This is the rear wall of a table-top music box, 60 a year, for heated rooms at 30 to 70 % humidity. Heights are from the table and x from the middle: it stands on 10 mm feet and rises to 232, joined to 18 mm end walls whose inner faces are 614 apart; a 4 mm soundboard (underside at 16) enters it by 5.5 mm, and two 6 mm partitions (inner faces at x = ±260, standing on a plate at 143) enter it by 3.7 mm. Two M5 screws at x = ±242, height 137, pass through it and carry half the movement, at most 120 N, while the outer lid hangs on two hinges at x = ±213 with 60 × 12 × 3.4 mm leaves and screws 23 mm apart, their pin 0.4 mm behind the outer face, and a glazed lid on two small butts whose screws enter the inner face at x = ±191 and ±203, height 225.9.

A solid board 222 mm high would swell and shrink across the grain by about 2 mm, so the wall is 18 mm plywood, routed and painted black. It is 650 mm long. Each end is rebated 12 mm deep, which leaves a 6 mm lip that covers the end wall's edge; the lip's outer corner is rounded to 4 mm.

The soundboard groove is 6 mm deep, a third of the thickness, and gives the board 0.5 mm of room. The partition housings are 4 mm deep and 6.2 mm wide. They are open at the top, so the partitions slide in from above, and start 5 mm below the plate's top.

The hinge recesses are 65 mm long and 3.4 mm deep, so the leaves lie flush, and they leave 6 mm of wood on the inside. Pilot holes are 2.1 mm for the lid hinges, 15 mm deep, and 1.4 mm for the butts. The M5 screws pass through 5.5 mm holes.

CAD program (CadQuery, mm):

```python
"""Back wall."""

from math import radians, sin
import cadquery as cq

WIDTH, DEPTH, HEIGHT = 650, 280, 232
WALL, LIP, FOOT_H, CORNER_R = 18, 6, 10, 4
IN_X, IN_Y = WIDTH / 2 - WALL, DEPTH / 2 - WALL
BOARD_Z, BOARD_T, GROOVE = 16, 4, 6  # soundboard
PARTITION_X = 260
PANEL_T = 6
HOUSING = 4
CASE_SCREW_X = 242
STOP_HINGE_L = 60  # length along the pin
STOP_HINGE_W = 12  # leaf width from the pin's axis
STOP_HINGE_T = 3.4  # leaf thickness
STOP_HINGE_HX = 7.4  # screw holes from the pin's axis
STOP_HINGE_HY = [-23, 0, 23]  # screw holes along the pin, from the middle
BRASS_BUTT_HINGE_K = 2.7  # knuckle diameter
BRASS_BUTT_HINGE_HX = [4.6, 4.6]  # each hole of a leaf: from the pin's axis
BRASS_BUTT_HINGE_HY = [-6, 6]  # each hole of a leaf: along the pin, from the middle
LID_BACK = 5
LID_OPEN = 95
HINGE_X, BUTT_X, BUTT_R, BUTT_IN = 213, 197, BRASS_BUTT_HINGE_K / 2, BRASS_BUTT_HINGE_HX[0]
BUTT = (IN_Y - BUTT_R, HEIGHT - 1.5)
LEAN = radians(LID_OPEN - 90)
LID_PIN = DEPTH / 2 + LID_BACK * sin(LEAN)  # the open lid's back edge bears on the wall
BED_Z = 143
BED_T = 12
SIDES = (-1, 1)

# A plywood wall, inner face on z = 0, grooved for the soundboard.
back = (
    cq.Workplane("XY", origin=(0, FOOT_H, 0))
    .box(WIDTH, HEIGHT - FOOT_H, WALL, centered=(True, False, False))
    .edges("|Y and >Z")
    .fillet(CORNER_R)
)
groove = cq.Workplane("XY", origin=(0, BOARD_Z, 0)).box(
    2 * WIDTH, BOARD_T, GROOVE, centered=(True, False, False)
)

# rebates for the end walls
rebates = (
    cq.Workplane("XY")
    .pushPoints([(side * (IN_X + WALL), HEIGHT) for side in SIDES])
    .rect(2 * WALL, 2 * HEIGHT)
    .extrude(WALL - LIP)
)

# housings for the partitions, open at the top
housings = (
    cq.Workplane("XY")
    .pushPoints([(side * (PARTITION_X + PANEL_T / 2), HEIGHT + (BED_Z - 5) / 2) for side in SIDES])
    .rect(PANEL_T + 0.2, 2 * HEIGHT - (BED_Z - 5))
    .extrude(HOUSING)
    .edges("|Z")
    .fillet(2.1)
)

case_screws = (
    cq.Workplane("XY")
    .pushPoints([(side * CASE_SCREW_X, BED_Z - BED_T / 2) for side in SIDES])
    .circle(5.5 / 2)
    .extrude(WALL)
)

# seats and screw holes of the stop hinges
hinge_seats = (
    cq.Workplane("XY", origin=(0, 0, WALL - STOP_HINGE_W))
    .pushPoints([(side * HINGE_X, HEIGHT) for side in SIDES])
    .rect(STOP_HINGE_L + 5, 2 * STOP_HINGE_T)
    .extrude(STOP_HINGE_W)
    .edges("|Z")
    .fillet(2.1)
)
hinge_screws = (
    cq.Workplane("XZ", origin=(0, HEIGHT - STOP_HINGE_T, 0))
    .pushPoints(
        [(side * HINGE_X + x, LID_PIN - IN_Y - STOP_HINGE_HX) for side in SIDES for x in STOP_HINGE_HY]
    )
    .circle(2.1 / 2)
    .extrude(15)
)

# screw holes of the butt hinges
butt_screws = (
    cq.Workplane("XY")
    .pushPoints([(side * BUTT_X + x, BUTT[1] - BUTT_IN) for side in SIDES for x in BRASS_BUTT_HINGE_HY])
    .circle(1.4 / 2)
    .extrude(10)
)

result = (
    back.cut(groove)
    .cut(rebates)
    .cut(housings)
    .cut(case_screws)
    .cut(hinge_seats)
    .cut(hinge_screws)
    .cut(butt_screws)
)
```
